A drone's arm turns by hand on a fixed vertical post and must click into place when open and again when folded. This piece does the catching; 8,000 are needed a year.

Datum: post axis, with x toward the middle of a fixed block.
- It slides along the greased journal, 5.945 mm across, and must not turn.
- The block's sides lie at ±13.3° from x and begin at radius 11.6 mm. These are sizes at its foot; at the plate's height its draft has taken 0.05 mm off each side.
- The arm has three hardened domes, 3.5 mm across and 1.2 mm high, at 6 mm radius, 120° apart. With the arm open, one stands 2.5° from x, on the side toward which the arm folds.
- Folding turns the arm 125°.
- A spring stack, 12.5 mm across, presses with 200 N from behind, 170 to 230 N over its tolerance.
- It must pull the open arm against its stop and hold 0.9 N m, yet give way to a hand.
- Room between arm and springs: 1.9 mm. Damp air.

Three domes on a 120° pitch call for three holes on the same pitch, so the arm finds the next holes after folding. Each hole is 2.6 mm. With the arm open, the dome stands 0.26 mm off centre and bears on the hole's edge at a slope of about 34°, which pulls the arm toward its stop. That gives 200 x tan 34° x 6 mm = 0.8 N m, and 0.7 N m with the weakest springs, at 170 N; the required 0.9 N m depends on friction, so it must be tested with the weakest springs. Folded, the arm rests about 7.5° short of its full 125°.

The edges take sliding contact from hardened domes, so the plate is 1 mm hardened spring steel, laser-cut, tumbled, blackened and greased. The disc is 16.6 mm across, wider than the springs. A fork with 2.4 mm tines straddles the block with 0.1 mm of play a side, half of it from the block's draft: it stops rotation but lets the plate lift. The plate is symmetrical about the fork, so it works either way up.

The part in FreeCAD (millimetres):

```python
"""Detent plate. Its fork points along x."""

import math

import FreeCAD as App
import Part
from FreeCAD import Vector

ARM_ANGLE, FOLD = 44, 125  # open arm against the drone's fore-and-aft axis, not the fork's x; how far it folds
STOP_IN = 11.6
SHOULDER_ANGLE = 39
HEEL_ANGLE = 191
STUD_AT = 6
STUD_ANGLES = (60, 180, 300)
DETENT_D, DETENT_T, DETENT_HOLE, DETENT_BORE = 16.6, 1, 2.6, 6.2
FORK_R, FORK_W, FORK_PLAY = 15, 2.4, 0.05  # the plate's fork slides on the stop block


def polar(r, angle, about=(0, 0)):
    return about[0] + r * math.cos(math.radians(angle)), about[1] + r * math.sin(math.radians(angle))


def both_sides(half):
    """A closed outline from its left half."""
    return [*half, *((x, -y) for x, y in reversed(half))]


def outline(points, z):
    corners = [Vector(x, y, z) for x, y in points]
    return Part.Face(Part.makePolygon(corners + corners[:1]))


def cylinder(d, x=0, y=0):
    return Part.makeCylinder(d / 2, DETENT_T, Vector(x, y, -DETENT_T / 2))


STOP_FOLDED, STOP_OPEN = ARM_ANGLE + SHOULDER_ANGLE + FOLD + 0.2, ARM_ANGLE + HEEL_ANGLE - 0.2  # the faces of the stop block

half = (STOP_OPEN - STOP_FOLDED) / 2
root = polar(FORK_PLAY, half + 90, polar(STOP_IN, half))
tip = polar(FORK_R - STOP_IN, half, root)
back = polar(FORK_W, half + 90, tip)
throat = polar(-1, half, root)

fork = outline(both_sides([throat, tip, back, polar(-FORK_R + 4, half, back)]), -DETENT_T / 2)
plate = cylinder(DETENT_D).fuse(fork.extrude(Vector(0, 0, DETENT_T))).removeSplitter()

# the upright edges of the fork, with those where it meets the disc
corners = [e for e in plate.Edges if abs(e.CenterOfMass.z) < 1e-6 and e.CenterOfMass.x > 0]
plate = plate.makeFillet(0.5, corners)

holes = [cylinder(DETENT_BORE)]
for i in range(len(STUD_ANGLES)):
    holes.append(cylinder(DETENT_HOLE, *polar(STUD_AT, i * 360 / len(STUD_ANGLES))))
plate = plate.cut(holes)

result = plate
Part.show(result)
```
